A gripper's 6.35 mm stainless rod needs a guide where it leaves the pressure chamber. The guide sits in an 11.1 mm hole, 2.5 mm deep, in an aluminium housing. From that hole's inner end, its other face must stand at 2.8 mm, because the piston stops against it with up to 188 N. The rod has a 0.4 mm radius where it joins the piston. At the hole's inner end lies the rod's O-ring, which the guide must keep in its gland. The rod moves 4.3 mm each way in grease, at 5 to 50 °C, and 500 guides are used a year.

The part is both a bearing and a stop, so it is turned from phosphor bronze, which runs well on stainless steel and takes blows. Bore and outside are cut in one chucking to keep them concentric.

The outside is 11.14 mm, a 0.04 mm press fit, and a 0.3 mm chamfer leads it in. The bore is 6.4 mm, 0.05 mm over the rod before pressing closes it slightly.

Its length of 2.8 mm puts the stop face 0.3 mm proud of the housing, so the piston meets bronze and not aluminium. Over about 57 mm² of face, 188 N is 3.3 MPa. The 0.4 mm lead-in at that end clears the rod's root radius. The flat inner end closes the seal's gland.

The part in build123d (millimetres):

```python
"""Rod bushing. Y runs from its stop face, at 0, to the end that lies at the hole's inner end, at 2.8."""

from build123d import *

LEAD_IN = 0.3
BUSHING_SEAT_D, BUSHING_BORE, BUSHING_L = 11.1, 6.4, 2.8
BUSHING_D = BUSHING_SEAT_D + 0.04  # press fit
BUSHING_LEAD = 0.4  # takes the rod in and clears its root radius


def half_section(points):
    """The half section of a turned piece, from (radius, station) points."""
    with BuildSketch(mode=Mode.PRIVATE) as section:
        Polygon(*points, align=None)
    return section.sketch


r, bore = BUSHING_D / 2, BUSHING_BORE / 2
with BuildPart() as bushing:
    revolve(half_section([(bore + BUSHING_LEAD, 0), (r, 0), (r, BUSHING_L - LEAD_IN), (r - LEAD_IN, BUSHING_L),
                          (bore, BUSHING_L), (bore, BUSHING_LEAD)]), Axis.Y)

result = bushing.part
```
